We need a removable cover for the open side of a cable column. It will be used on a left and a right column, 60 a year in all. Take the floor and the column's centre line as zero.

The column is 432 mm wide with rounded corners. The cover has to fit between the underside of a foot plate at 102 mm and a cabinet floor at 1,265 mm. It is held by M5 screws at ±194 mm and heights of 160, 690 and 1,220 mm, and presses on 30 mm foam tape to keep dust out to IP54. The tape seals against the column's face at both sides and against the 8 mm edge of the foot plate at the bottom. Nothing stands behind the cover at the top, so there the tape is folded over its edge and fills the gap to the cabinet floor.

Cables leave through a snap-in rubber entry made for 1.5 mm sheet. Its opening is 132 x 50 mm with 12 mm corners, centred at -105 mm and 360 mm high. On the other column the opening is mirrored. One person must be able to lift the cover off.

The rubber entry snaps into 1.5 mm sheet, so I make the whole cover of 1.5 mm DC01. At 424 x 1,159 mm it weighs just under 6 kg, which one person can lift. The opening is closed all round, though: with cables in the entry the cover comes off the column but stays threaded on them, and to take it away they must first be freed at one end and drawn out.

It stays completely flat. With no folds or countersinks it can be turned over, and so the off-centre opening suits both columns with one part. Powder coat on both faces makes either side fit to show.

The outline leaves 4 mm at each side of the column and 2 mm at top and bottom, so the bare sheet goes in without scraping. The folded foam must fill the upper 2 mm, or dust gets straight into the column. Six 5.5 mm holes match the column's threads. They pass through the tape's width, so the screws press the foam along both sides. At the bottom only 6 mm of it bears on the foot plate, between screws 388 mm apart, and at the top no screw presses it. Whether that and 530 mm between screws are good enough for IP54 has to be tested. Laser cutting makes outline, holes and opening in one go.

The model, in CadQuery:

```python
"""Column cover."""

import cadquery as cq

SIDES = (-1, 1)
CLEAR = {3: 3.4, 4: 4.5, 5: 5.5, 6: 6.6, 8: 9, 10: 11, 12: 13}  # ISO 273 clearance holes
THIN = 1.5
BED_X = -964
TROUGH_X = 1075
PORTAL_W = 432
FACE_X = PORTAL_W / 2
COLUMN_Z = 110
COLUMN_FOOT_T = 8
CABINET_Z = 1265
CASTOR_H = COLUMN_Z - COLUMN_FOOT_T
COVER_SCREWS = [(s * 194, z) for s in SIDES for z in (160, 690, 1220)]
OUTLET_X, OUTLET_Z, OUTLET, OUTLET_R = BED_X + TROUGH_X - FACE_X, 360, (132, 50), 12

outlet = (
    cq.Workplane("XZ")
    .center(OUTLET_X, OUTLET_Z)
    .rect(*OUTLET)
    .extrude(THIN, both=True)
    .edges("|Y")
    .fillet(OUTLET_R)
)

cover = (
    cq.Workplane("XZ")
    .moveTo(0, (CASTOR_H + CABINET_Z) / 2)
    .rect(2 * (FACE_X - 4), CABINET_Z - CASTOR_H - 4)
    .pushPoints(COVER_SCREWS)
    .circle(CLEAR[5] / 2)
    .extrude(-THIN)
    .cut(outlet)
)

result = cover
```
